- Keeps the outer rings of two ball bearings apart in the hub of a drone's propeller motor.
- Bearings: 6001 (12 × 28 × 8 mm), both in one 28 mm bore, with 10 mm between their facing sides.
- Inside it turns a sleeve of 14.8 mm diameter and the same 10 mm length, between the inner rings. The two must never touch.
- Load: at most the propeller's thrust of 132 N, along the axis. It does not rotate.
- Sealed bearings; some damp gets into the motor.
- Needed: 120,000 a year.

Only the length has to be accurate, because a difference from the inner sleeve would load the balls sideways. I therefore choose a plain ring that can be faced and parted in one chucking.

It starts as aluminium tube of 28 × 25 mm. The bore stays as bought and the outside is skimmed to 27.8 mm, so the ring drops into the 28 mm bore without jamming. The 1.4 mm wall bears on the outer rings only and leaves 5.1 mm around the turning sleeve.

Strength is no concern: 132 N on 116 mm² is 1.1 MPa. A steel ring would be heavier and gain nothing.

CAD program (CadQuery, mm):

```python
"""Bearing spacer."""

import cadquery as cq

BEARING_D = 28
BEARING_W = 8
BEARING_Z = (30, 48)
SPACER_D = BEARING_D - 0.2
SPACER_BORE = 25
SPACER_L = BEARING_Z[1] - BEARING_Z[0] - BEARING_W

result = (
    cq.Workplane("XY")
    .circle(SPACER_D / 2)
    .circle(SPACER_BORE / 2)
    .extrude(SPACER_L)
)
```
